Design the side plate of a steering fork; two stand upright, 58 mm apart inside, 600 a year. The fork carries a pair of front wheels and the foot of a hand tiller.

Datum: the axle's centre, x toward the tiller, z up, in mm.
- Axle: 32 across, at 0, 0. The floor is at z -125.
- Crown plate above: underside at z 125, free for joining from x -52 to 90.
- Tiller pivot pin, 12 across: 227.4, -19.6.
- A 12 mm pin in the tiller, which leans 21° forward, must come to rest against the fork at 243.8, 23.4. It arrives from the front.
- Fixed 12 mm pin that stops the lowered tiller: 184.6, -5.1.
- Pin for the tiller's spring, 12 across: -30, 80.

Wheel hubs begin 37 mm outside the inner face. Per plate the tiller brings 2.8 kN upright and 3.4 kN lowered, the axle 1 kN.

All these points lie in one plane, so one flat plate can join them: 6 mm S235, laser-cut, with no bends. Two identical plates make the fork, and the laser sets every hole relative to the axle.

The top edge is straight from x -52 to 90 for a weld under the crown. The axle hole is 32.3 and the pin holes 12.3, which gives pins and axle a free fit. A further 12.3 hole lies at 60, 45.

The front edge is the tiller's upright stop. It runs parallel to the leaning tiller, 6 mm behind the resting pin's centre, so the pin lands on a straight flank. Below it the plate reaches forward round the pivot.

3.4 kN on the 12 mm pivot pin in 6 mm of plate is 47 MPa. The stop is a line contact and will bed in a little at full load, which has to be tested. The lower edge stays 79 mm above the floor.

The part in build123d (millimetres):

```python
"""Fork cheek. x toward the tiller, z up; the origin is on the floor under the axle, midway through the plate, so the axle's centre is at z = 125."""

import math
from build123d import *

X, Y, Z = Vector(1, 0, 0), Vector(0, 1, 0), Vector(0, 0, 1)
SHAFT_COLLAR = 32
FRONT_D = 250
CROWN_Z = 250
CHEEK_T = 6
CHEEK_HOLE = (60, 170)
PIN_D = 12
STEM_D = 30
STEM_FOOT, STEM_LEAN = (208, 0, 55), 21
STEM_PIVOT = 54
STEM_STOP = 100
STEM_TAIL = 40
TILLER_DOWN = 60
TILLER_ANCHOR = (-30, 205)


def lean(heading, rise=0):
    """A unit vector, by its heading about z and its rise."""
    h, r = math.radians(heading), math.radians(rise)
    return Vector(math.cos(h) * math.cos(r), math.sin(h) * math.cos(r), math.sin(r))


def at(point, axis=Z, x_dir=None):
    """A place whose z axis points along axis."""
    return Plane(point, x_dir=x_dir or (Y if abs(Vector(axis).X) > 0.9 else X), z_dir=axis).location


def outline(points, plane=Plane.XY, radius=0):
    """A polygon; a third number at a corner is its own radius."""
    with BuildSketch() as sketch:
        with BuildLine():
            Polyline([p[:2] for p in points], close=True)
        make_face()
        for p in points:
            if r := p[2] if len(p) > 2 else radius:
                fillet(sketch.vertices().sort_by_distance((*p[:2], 0))[0], r)
    face = sketch.face()
    return plane * (face if face.normal_at().Z > 0 else -face)


STEM_WAY, STEM_FACE = lean(0, 90 - STEM_LEAN), lean(0, -STEM_LEAN)
PIVOT = Vector(STEM_FOOT) + STEM_WAY * STEM_PIVOT
UP_STOP = Vector(STEM_FOOT) + STEM_WAY * STEM_STOP
DOWN_STOP = PIVOT - lean(0, 90 - STEM_LEAN - TILLER_DOWN) * STEM_TAIL - lean(0, -STEM_LEAN - TILLER_DOWN) * ((STEM_D + PIN_D) / 2)

edge = lambda up, out: (lambda p: (p.X, p.Z))(UP_STOP + STEM_WAY * up + STEM_FACE * out)
with BuildPart() as cheek:
    extrude(outline([(-52, CROWN_Z), (-52, 105, 25), (0, 88, 25), (170, 88, 25), (*edge(-76, -18), 14), (*edge(-68, 20), 14), (*edge(-30, 20), 12), (*edge(-16, -PIN_D / 2), 6), (*edge(42, -PIN_D / 2), 10),
                     (150, CROWN_Z - 14, 20), (90, CROWN_Z)], Plane.XZ), CHEEK_T / 2, both=True)
    for d, places in ((SHAFT_COLLAR + 0.3, [(0, FRONT_D / 2)]), (PIN_D + 0.3, [(PIVOT.X, PIVOT.Z), (DOWN_STOP.X, DOWN_STOP.Z), TILLER_ANCHOR, CHEEK_HOLE])):
        with Locations([at((x, 0, z), Y) for x, z in places]):
            Hole(d / 2)

result = cheek.part
```
